- Steadies a recovery strobe that looks out through an opening in an underwater vehicle's skin.
- Datum: top of the shelf on which strobe and post stand, and the strobe's forward side; x forward.
- Strobe: 70 across, 128 tall, 1.3 kg. A cable tie, 8 wide, holds it 91 above the shelf. Its lens, as wide as its body, begins 100 above the shelf and must stay clear to flash all round.
- A plastic bulkhead stands at x = 26. Two M6 x 20 screws come through it, 14 and 50 above the shelf, and reach 11 past its face.
- The bulkhead's rim ends about 76 above the shelf, below the tie.
- The skin's opening ends at x = 12. From there forward, skin lies about 75 above the shelf.
- Salt water and deck handling.
- Two a year.

The tie lies 15 above the bulkhead's rim, so something must reach up past the skin to hold it. Only 12 mm is free between the strobe and the skin's edge there.

The post is therefore stepped. Its heel fills the whole 26 up to the bulkhead, 60 high, and stays about 15 under the skin. Above it a blade 10 thick rises to 100 and clears the edge of the opening by 2. An 11 radius joins the two.

The width is 32, enough to back the strobe. With the vehicle on its nose, the strobe's 13 N bends the blade with 13 x 31 = 0.4 N m, under 1 MPa.

It is milled from 6061 in two set-ups, with two M6 threads 14 deep tapped in a jig, and hard anodised black. The top edges are rounded by 4.

The blade ends where the lens begins, as a taller one shades the strobe: at 122 it would cover 22 of the lens's 28 height, over some 49 degrees ahead. The tie reaches up to 95, so it bears on the blade with its whole width, below the rounded edges.

CAD program (build123d, mm):

```python
"""Strobe post. About its middle; x runs up, and y forward to the heel that is screwed to the bulkhead."""

from collections import namedtuple
from build123d import *

MAST_BULKHEAD_X = 378
PORT_THREAD, SLEEVE_THREAD, POWER_SLEEVE_THREAD = 11.11, 15.88, 19.05  # 7/16-20, 5/8-18 and 3/4-16 UNF
SHELF_V = 90
STROBE_X = 317
STROBE_Y = -20
STROBE_R = 35
POST_W, POST_T, POST_TOP_V = 32, 10, 190  # the strobe's lens begins at the post's top
POST_HEEL_V, POST_SCREWS = 150, [(STROBE_Y, 104), (STROBE_Y, 140)]
PITCH = {3: 0.5, 4: 0.7, 5: 0.8, 6: 1, 8: 1.25, 10: 1.5, PORT_THREAD: 1.27, SLEEVE_THREAD: 1.41, POWER_SLEEVE_THREAD: 1.59}
Bore = namedtuple("Bore", "at along d depth thread thread_depth pitch reamed", defaults=(0, 0, 0, False))


def tapped(at, along, size, depth, pitch=0, through=False):
    pitch = pitch or PITCH[size]
    return Bore(at, along, round(size - pitch + 0.04, 1), depth + (0 if through else 3 * pitch), size, depth, pitch)


def drill(bores):
    """Sinks the holes into the part that is being built."""
    cutters = [Solid.make_cylinder(b.d / 2, b.depth, Plane(b.at, z_dir=b.along)) for b in bores if b.depth > b.thread_depth]
    threads = [Solid.make_cylinder(b.thread / 2, b.thread_depth, Plane(b.at, z_dir=b.along)) for b in bores if b.thread]
    for cutter in threads + cutters:
        add(cutter, mode=Mode.SUBTRACT)


POST_V = (SHELF_V + POST_TOP_V) / 2
POST_L, POST_DEPTH = POST_TOP_V - SHELF_V, MAST_BULKHEAD_X - STROBE_X - STROBE_R
POST_BORES = [tapped((v - POST_V, POST_DEPTH / 2, 0), (0, -1, 0), 6, 14) for _, v in POST_SCREWS]

x, y, heel = POST_L / 2, POST_DEPTH / 2, POST_HEEL_V - POST_V
with BuildPart() as post:
    with BuildSketch(Plane.XY.offset(-POST_W / 2)) as outline:
        Polygon((-x, -y), (x, -y), (x, POST_T - y), (heel, POST_T - y), (heel, y), (-x, y), align=None)
        fillet(outline.vertices().sort_by_distance((heel, POST_T - y, 0))[0], 11)
        fillet(outline.vertices().group_by(Axis.X)[-1], 4)
    extrude(amount=POST_W)
    drill(POST_BORES)

result = post.part
```
